A soft PVC suction hose, 88 mm over its spiral ribs, runs along the top of a dredging robot. It sags and slides as the nozzle at its front goes up and down. This part carries it at three places.

- Mounting: a flat steel bar 30 mm wide, with two M6 threads 90 mm apart, across the hose.
- At two places the bar lies in an opening of the deck, 114 mm wide. The deck is 6 mm thick, and its underside is level with the bar's top. The hose must not touch the deck's edges.
- At the third place there are 120 mm between two plates.
- Load: at worst the whole hose full of sludge, about 80 N, rubbing lengthwise.
- Nothing hard may stand proud under the hose.
- Wet and gritty; 90 a year.

The hose needs a smooth, wide support that is cheap to replace. Polyethylene slides well on wet PVC and does not corrode. Wear strip comes with rounded edges, so the part only has to be sawn off, drilled and countersunk.

It is 110 mm long, which fits the 114 mm deck opening and so the wider place too. The height of 10 mm lifts the hose 4 mm above the deck's surface and off its edges. The width of 30 mm matches the bar. The long edges have a radius of 4 mm, so that the hose's ribs ride over them instead of catching.

Two M6 screws, 90 mm apart, sit in countersinks 15 mm wide. That is wider than the heads need, and puts them about 0.8 mm below the surface, where the hose cannot rub on them.

The part in CadQuery (millimetres):

```python
"""Hose rest. Two on the hull and one on the lift keep the suction hose off the deck's edges, the cylinder and its oil hoses, at every height of the nozzle."""

import cadquery as cq

CLEAR = {3: 3.2, 4: 4.5, 6: 6.6, 8: 9, 10: 11, 12: 13.5}
BAR_W = 30
REST_L, REST_H, REST_R, REST_SINK, REST_SCREW_Y = 110, 10, 4, 15, 45

result = (
    cq.Workplane("XY")
    .box(BAR_W, REST_L, REST_H, centered=(True, True, False))
    .edges("|Y")
    .fillet(REST_R)
    .faces(">Z")
    .workplane(origin=(0, 0, REST_H))
    .pushPoints([(0, -REST_SCREW_Y), (0, REST_SCREW_Y)])
    .cskHole(CLEAR[6], REST_SINK, 90)
)
```
